In an underwater grabber, the wrist motor turns the jaws together with the grip motor that works them. One part carries the grip motor and takes the wrist's torque. Its front face is the datum; distances run back from it.

- Grip motor: flange 54 across on the front face, pilot 38, body 36 across and 118 long; four M4 screws on a 46 circle.
- Wrist motor: 12 mm shaft with a 4 mm key, 11 long and 1.5 proud, coming from behind, its tip at 205.
- Slip ring: 20 mm bore, from 189 to 223, turned by a 4 mm key of its own, which stands 2 into the bore. Its 4 mm lead runs forward to the grip motor.
- Everything turns inside a 62 mm bore.
- Torque: 8 N m, 15 at peak. Endless, 15 rpm.
- Dry, sealed housing. 12 a year.

Torque has to pass from a 12 mm shaft to a 54 mm flange, round a motor. I turn cup and stub from one bar of 6061, so there is no joint between them to slip or run out. Inside a dry housing it needs no coating.

The cup is 54 across, which leaves 4 all round in the housing. Its 38 bore is 132 deep, 14 more than the motor, for the leads. A 5 mm hole in the floor lets the slip ring's lead through.

The stub is 20 across for the slip ring and bored 12 for the shaft. One slot, 4.1 wide, takes both keys, and its flared mouth guides the shaft's key in, because nobody can see it during assembly. At 15 N m the key pushes with 2.2 kN on 11 x 1.5 of slot wall beyond the flare, 135 MPa, below the alloy's yield of about 275.

The part in FreeCAD (millimetres):

```python
"""Drive cup. z runs forward; the front face, the brief's datum, lies at z = -221."""

from math import cos, radians, sin

import FreeCAD as App
import Part
from FreeCAD import Vector

UP = Vector(0, 0, 1)
SIDES = (-1, 1)  # of the key slot, along y
PITCH = {3: 0.5, 4: 0.7, 5: 0.8, 6: 1.0, 8: 1.25, 10: 1.5, 12: 1.75, 16: 2.0, 20: 2.5, 24: 3.0}
POINT = 0.3  # a drill's point, in diameters


def polar(r, angle, z=0.0):
    return Vector(r * cos(radians(angle)), r * sin(radians(angle)), z)


def around(count, first=0.0):
    return [first + k * 360 / count for k in range(count)]


def tap_drill(d):
    return round(d - PITCH[d] + 0.001, 1)


def turned(corners):
    """Revolves a closed profile of (radius, z) corners about z."""
    points = [Vector(r, 0, z) for r, z in corners]
    face = Part.Face(Part.makePolygon(points + points[:1]))
    return face.revolve(Vector(0, 0, 0), UP, 360)


def tapped(at, d, depth):
    """A blind tapped hole, down from its mouth. The drill goes three pitches past the thread and ends in its point."""
    r, core = d / 2, tap_drill(d) / 2
    deep = depth + 3 * PITCH[d]
    cutter = turned([(0, 0), (r, 0), (r, -depth), (core, -depth), (core, -deep), (0, -deep - 2 * POINT * core)])
    return cutter.translated(at)


def slot(start, end, width, x):
    """A slot's face in the plane at x, between the (y, z) centres of its round ends."""
    a, b = Vector(x, *start), Vector(x, *end)
    along = (b - a).normalize() * (width / 2)
    across = Vector(0, -along.z, along.y)
    return Part.Face(Part.Wire([
        Part.LineSegment(a - across, b - across).toShape(),
        Part.Arc(b - across, b + along, b + across).toShape(),
        Part.LineSegment(b + across, a + across).toShape(),
        Part.Arc(a + across, a - along, a - across).toShape(),
    ]))


CARRIER_D = 54
SPACER_END = -216
MOTOR_FLANGE_T = 5
CUP_END = -360
STUB_Z = -446
CARRIER_SCREW_R = 23
CUP_MOUTH, CUP_LEAD_R, KEY_W = SPACER_END - MOTOR_FLANGE_T, 14.5, 4
CARRIER_R = CARRIER_D / 2

# The half section, with its chamfers
DRIVE_CUP = [
    # outside
    (10 - 0.8, STUB_Z), (10, STUB_Z + 0.8),
    (10, CUP_END),
    (CARRIER_R - 1.5, CUP_END), (CARRIER_R, CUP_END + 1.5),
    (CARRIER_R, CUP_MOUTH - 0.5), (CARRIER_R - 0.5, CUP_MOUTH),
    # inside
    (19 + 0.5, CUP_MOUTH), (19, CUP_MOUTH - 0.5),
    (19, CUP_END + 7), (0, CUP_END + 7),
    (0, STUB_Z + 24), (6, STUB_Z + 24),
    (6, STUB_Z + 1), (6 + 1, STUB_Z),
]

KEY_SLOT = (STUB_Z + 20, 4.5)  # where the slot's round end lies, and its floor
KEY_SLOT_W = KEY_W + 0.1  # the motor's key and the slip ring's slide in
KEY_FLARE = ((3.5, -2), (0, 5))  # a cut each side of the slot's mouth leads the key in: y, and z from the stub's end

part = turned(DRIVE_CUP)

slots = [slot((0, 2 * STUB_Z - KEY_SLOT[0]), (0, KEY_SLOT[0]), KEY_SLOT_W, KEY_SLOT[1])]
for side in SIDES:
    mouth, end = [(side * y, STUB_Z + z) for y, z in KEY_FLARE]
    slots.append(slot(mouth, end, KEY_W, KEY_SLOT[1]))
for face in slots:
    part = part.cut(face.extrude(Vector(10, 0, 0)))

for angle in around(4, 45):
    part = part.cut(tapped(polar(CARRIER_SCREW_R, angle, CUP_MOUTH), 4, 13))
part = part.cut(Part.makeCylinder(2.5, 7, Vector(CUP_LEAD_R, 0, CUP_END), UP))

result = part.removeSplitter()
Part.show(result)
```
